In the fast stage of a planetary hub, three gears ride on a turning carrier plate. Each needs an axle, which is this part.

Measured from the plate's inner face, the plate is 10 mm thick, with 14 mm holes on a 42 mm radius. On its outer face lie a 1 mm thrust washer with a 16.1 mm bore and then the gear, 16 mm wide, running on a needle bearing for a 16 mm shaft. The bearing has no inner ring. A cover closes the space 30.5 mm from the datum, and nothing but the axle holds the gear on. Some end float toward the cover is wanted.

Each gear loads its axle with 1.3 kN at the peak and turns on it at up to 1,200 rpm, in oil. 600 a year.

The needles run straight on this axle, so its surface has to be hard and smooth. I turn it from 16MnCr5, case-harden it 0.8 mm deep, and grind the foot and the raceway.

It can stand on one foot only. The load acts 9 mm from the plate, and 1.3 kN × 9 mm is 12 N m, which gives about 43 MPa in the 14 mm foot. A second plate outside the gears isn't needed.

The foot is 14.03 mm, pressed in over the plate's full 10 mm. The raceway, just under 16 mm, is 17.2 mm long, so washer and gear keep 0.2 mm of end play. The step from foot to raceway is a flat shoulder that stops on the plate: a 45° cone over its whole 0.98 mm would sink into a hole edge broken by 0.2 mm and take nearly all of that play. The raceway's edge has a chamfer of 0.3 mm, and I ask the plate's designer for one of 0.2 to 0.3 mm on the outer edge of each hole. That leaves a ring about 0.4 mm wide to stop on, and clears the corner under the shoulder, which is ground with a radius of 0.2 mm at most. The raceway is ground to 16 h6 (15.989 to 16.000 mm), which the needles need; 15.97 mm would be 0.02 mm too thin. A 26 mm head, 2.3 mm thick, holds the gear on without a clip. The whole axle is 29.5 mm long and leaves 1 mm to the cover, which is the end float.

The part in OpenSCAD (millimetres):

```openscad
// Planet pin.

$fn = 96;

EDGE = 0.3;  // chamfer of turned edges, small enough to leave a flat shoulder on the plate
GRIP = 0.03;  // the foot is this much tight in its hole
GEAR_W = 16;
CARRIER_PLATE_T = 10;
THRUST_T = 1;
PIN_D = 16;
PIN_FOOT_D = 14;
PLANET_PIN = [
    [PIN_FOOT_D + GRIP, CARRIER_PLATE_T],
    [PIN_D - 0.005, THRUST_T + GEAR_W + 0.2],  // the raceway is ground to h6 and drawn in the middle of it
    [26, 2.3]
];

// The half section of a turned piece along z from 0.
module half_section(rows) {
    r = [for (row = rows) row[0] / 2];
    z1 = rows[0][1];
    z2 = z1 + rows[1][1];
    z3 = z2 + rows[2][1];

    polygon([
        [0, 0],
        // foot
        [r[0] - EDGE, 0], [r[0], EDGE], [r[0], z1],
        // raceway
        [r[1] - EDGE, z1], [r[1], z1 + EDGE], [r[1], z2],
        // head
        [r[2] - EDGE, z2], [r[2], z2 + EDGE],
        [r[2], z3 - EDGE], [r[2] - EDGE, z3],
        [0, z3]
    ]);
}

rotate_extrude()
    half_section(PLANET_PIN);
```
